Each arm of our drone ends in a motor pod with a red position lamp inside. The lamp shines out through a window in the pod's end face; this window needs a light-passing closure.

Datum: the window's centre on the outer face. The window is 13 mm wide and 16 mm high, with 2 mm corners, through a 2 mm wall. The face is flat for about 18 mm of width around it. In height it falls back by 1° above and below the window's middle, which is the pod's draft. The motor drive sits behind, so nothing should reach far inside.

It must keep out rain and stay put under propeller vibration. There is no other load. Four per aircraft make 80,000 a year.

At 80,000 a year the lens should be one small moulding that needs no screws. I use polycarbonate: it passes light, takes knocks, and is coloured red in the mass, so no filter is needed.

A plug of 12.8 × 15.8 mm enters the window with 0.1 mm a side, which centres the lens. It is 1.6 mm deep and ends inside the 2 mm wall, clear of the motor drive.

Outside, a flange of 16 × 19 mm overlaps the window by 1.5 mm all round. Glue under this rim seals against rain and holds the part. At the flange's top and bottom the face has fallen back by 9.5 × tan 1° = 0.17 mm, so the glue must be a gap-filling one, laid in an unbroken bead. The flange fits on the 18 mm flat.

It is 1.4 mm thick. Its outer edge stands almost upright for 0.8 mm and then slopes in by 0.7 mm, so it leaves only a low, blunt step that things can catch on. The mould parts under the flange.

The model, in OpenSCAD:

```openscad
// Pod lens. Origin on the pod's outer face, z outward.

$fn = 96;

eps = 0.01;
draft = tan(1);
pod_window = [13, 16];

// A rounded oblong through [height, rim] pairs, the rim being how far it reaches beyond its size.
module lofted(size, radius, sections) {
    last = len(sections) - 1;
    profile = concat(
        [[0, sections[0][0]]],
        [for (s = sections) [radius + s[1], s[0]]],
        [[0, sections[last][0]]]
    );
    hull()
        for (u = [-1, 1], v = [-1, 1])
            translate([u * (size[0] / 2 - radius), v * (size[1] / 2 - radius), 0])
                rotate_extrude()
                    polygon(profile);
}

union() {
    // rim over the pod's outer face
    lofted(pod_window, 1.5, [[0, 1.5], [0.8, 1.48], [1.4, 0.8]]);

    // plug in the window, narrowing by the draft
    lofted(pod_window - [0.2, 0.2], 2, [[-1.6, -draft * 1.6], [0, 0], [eps, 0]]);
}
```
